Under a simulator cab's door is a steel step, 540 mm wide and 475 mm deep, and this part holds it up from the frame below; two are needed a year. Taking the step's outer edge as zero, the frame offers a level steel surface 120 mm below the step's underside, from 81 mm inward, as a 60 mm wide beam running inward on the step's middle line. A person of 1,500 N may stand at either end of the step's width, and a rolling stair locates itself sideways on this part's outer edge with a 14 mm slot, 10 to 18 mm below the step.

The stair's slot decides the thickness. One upright plate of 10 mm enters it with 2 mm of play on each side, so the support is also the key and no separate guide is needed.

The worst load is a person at the end of the step, 270 mm from the plate. That bends it sideways with 1,500 × 270 = 405 N m. The foot is 340 mm long, so its section modulus is 5,667 mm³ and the stress 71 MPa, comfortable for S355.

The top edge is 470 mm long and supports nearly the whole depth of the step. The ends slope in to the shorter foot, which starts 90 mm from the step's outer edge, just inside the frame's edge. This leaves the outer edge standing free for the slot to slide over.

The plate is laser-cut, and its edges are broken by hand because people and the stair touch it. It is welded along top and foot, then painted.

CAD program (CadQuery, mm):

```python
"""Step web, drawn lying flat: x runs inward, with the step's outer edge at x = -1390; y runs up, with the step's underside at y = 1660."""

import cadquery as cq

EDGE_BREAK = 0.25  # large plates are deburred by hand round their rims
SQUARE = (60, 60, 4)
CHORD_Z = 1510
DOOR_STEP, STEP_Y, STEP_WEB_T = (540, 475, 8), -1390, 10
STEPS = 8
RISE = 210
STEP_GAP = 12

STEP_UNDER = STEPS * RISE - STEP_GAP - DOOR_STEP[2]

foot, inner = CHORD_Z + SQUARE[0] / 2, STEP_Y + DOOR_STEP[1]

# A flat piece with its cut edges broken on both faces.
result = (
    cq.Workplane("XY")
    .polyline([(STEP_Y + 90, foot), (inner - 45, foot), (inner, STEP_UNDER), (STEP_Y + 5, STEP_UNDER)])
    .close()
    .extrude(STEP_WEB_T)
    .faces("|Z")
    .edges()
    .chamfer(EDGE_BREAK)
)
```
